- Between a prosthetic hand and each of its four fingers sits this part. It lets the finger spread 4° each way and bend 80° toward the palm.
- Datum: the spread axis, along y; palm at −y, fingertip at −z.
- Behind: a 1 mm washer with its front face at y = 3.8, then the hand's shelf, whose front face steps back from y = 4.8 to y = 6.2 below z = −5.9 and there backs the neck against a knock on the finger. A metal cap from the back ends in a 5 mm post at y = 2.8, and a 3 mm thread-forming screw through it reaches y = −2.5.
- Around: a seat of 12.9 mm bore, with a wear ring of 10 mm bore, 12.3 mm outside and 1.6 mm thick, glued to this part with its back at y = 3.8 and open over 100° toward the fingertip.
- Below: the finger's fork, with a slot 8.9 mm wide and a 3 mm pin along x at z = −15. The slot's floor lies 6 mm beyond the pin. The finger must not bend backward.
- In front: a rubber loop of 11.4 mm bore and 1 mm thickness hangs at y = −6 to −7.
- Cords at y = −3.6 (0.8 mm, 40 N, passing through) and y = 3.6 (1 mm elastic, ending here).
- 160 a year.

Two hinges at right angles, 15 mm apart, leave no room for an assembly, so head, neck and tongue are one piece. It is printed in PA12, and the tendon's bore is then drilled clear.

The head is 11.8 mm in diameter and reaches y = −7, so the rubber loop stretches over it by 0.2 mm a side. At the back it steps down to 10 mm for the wear ring. A recess of 5.1 mm takes the cap's post and centres the link on it; the screw forms its thread in the nylon in front. A screw that reaches y = −2.5 is 16 mm long, and its hole, 0.6 mm deeper, would break 0.25 mm into the tendon's bore; nothing would then part the screw's end from the tendon, which it could chafe. So a screw of 15 mm is asked of the designer of the cap and its screw, and the hole here is made for it. That must be settled before the part is made, for a 16 mm screw would strike the floor of this hole with its head still 0.4 mm off its seat. The screw ends at y = −1.5 and its hole at y = −2.1, which leaves 0.75 mm of nylon before the bore, and 4.3 mm of thread.

The tongue is 8.5 mm wide, 0.2 mm clear of the fork on each side, with a 3.3 mm bore that turns on the pin. The tendon's 40 N on that pin is 40 / (3 × 8.5) = 1.6 MPa. Toward the palm the tongue is round; at the back it has a square heel, which meets the floor of the fork when the finger is straight.

Bores of 1.5 mm lead both cords, and a groove round the tongue carries them over the joint.

CAD program (CadQuery, mm):

```python
"""Knuckle link."""

import math
import cadquery as cq

LARGE = 3  # thread-forming screws
M5_WASHER = (5.3, 10, 1)
WAVE_WASHER = (5.3, 9, 0.5)  # as fitted; it is 1.2 high when free
SHELF_Y = 4.8
SHELF_BACK = 11
KNUCKLE_LINK = 15
KNUCKLE_D = 11.8
KNUCKLE_Y = (-7, SHELF_Y - M5_WASHER[2])
RED_RING, KNUCKLE_CAP, KNUCKLE_POST = (10, 12.3, 1.6), (9, 2), (5, 8.7)
JOINT_R = 6
TONGUE_W = 8.5
TENDON_Y = 3.6
TENDON_BORE = 1.5
TONGUE_BORE = 3.3


def tongue():
    """Goes into the next bone's fork. Its square heel meets the fork's floor when the finger is straight."""
    mid = -JOINT_R * math.sqrt(0.5)
    end = (
        cq.Workplane("YZ")
        .moveTo(-JOINT_R, 0)
        .threePointArc((mid, mid), (0, -JOINT_R))
        .lineTo(JOINT_R - 0.5, -JOINT_R)
        .tangentArcPoint((JOINT_R, 0.5 - JOINT_R), relative=False)
        .lineTo(JOINT_R, JOINT_R + 1)
        .lineTo(-JOINT_R, JOINT_R + 1)
        .close()
        .moveTo(0, 0)
        .circle(TONGUE_BORE / 2)
        .extrude(TONGUE_W / 2, both=True)
    )
    # groove for tendon and elastic
    groove = (
        cq.Workplane("YZ")
        .polyline([(-8, -8), (8, -8), (8, JOINT_R), (-8, JOINT_R)])
        .close()
        .moveTo(0, 0)
        .circle(TENDON_Y - 0.5)
        .extrude(TENDON_BORE / 2, both=True)
    )
    return end.cut(groove)


CAP_Y = SHELF_BACK + WAVE_WASHER[2]  # the underside of a knuckle cap's head

front, back = KNUCKLE_Y
neck = JOINT_R + 0.5 - KNUCKLE_LINK
shoulder = back - RED_RING[2]
post_depth = back - (CAP_Y - KNUCKLE_POST[1])
pilot_depth = back - (CAP_Y + KNUCKLE_CAP[1] - 15 - 0.6)  # the screw's hole stops short of the tendon's bore

knuckle = (
    cq.Workplane("XZ", origin=(0, shoulder, 0))
    .circle(KNUCKLE_D / 2)
    .extrude(shoulder - front)
    .faces("<Y")
    .edges()
    .fillet(0.3)
    .faces(">Y")
    .workplane(origin=(0, shoulder, 0))
    .circle(RED_RING[0] / 2)
    .extrude(RED_RING[2])
    .faces(">Y")
    .workplane(origin=(0, back, 0))
    .cboreHole(0.8 * LARGE, KNUCKLE_POST[0] + 0.1, post_depth, pilot_depth)
)

web = (
    cq.Workplane("YZ")
    .polyline([(-JOINT_R, -2), (shoulder, -2), (shoulder, -6.5), (JOINT_R, -6.5), (JOINT_R, neck), (-JOINT_R, neck)])
    .close()
    .extrude(TONGUE_W / 2, both=True)
)

tendon_bore = cq.Workplane("XY", origin=(0, -TENDON_Y, -12)).circle(TENDON_BORE / 2).extrude(19)
elastic_bore = cq.Workplane("XY", origin=(0, TENDON_Y, -12)).circle(TENDON_BORE / 2).extrude(6)

result = (
    knuckle
    .union(web)
    .union(tongue().translate((0, 0, -KNUCKLE_LINK)))
    .cut(tendon_bore)
    .cut(elastic_bore)
)
```
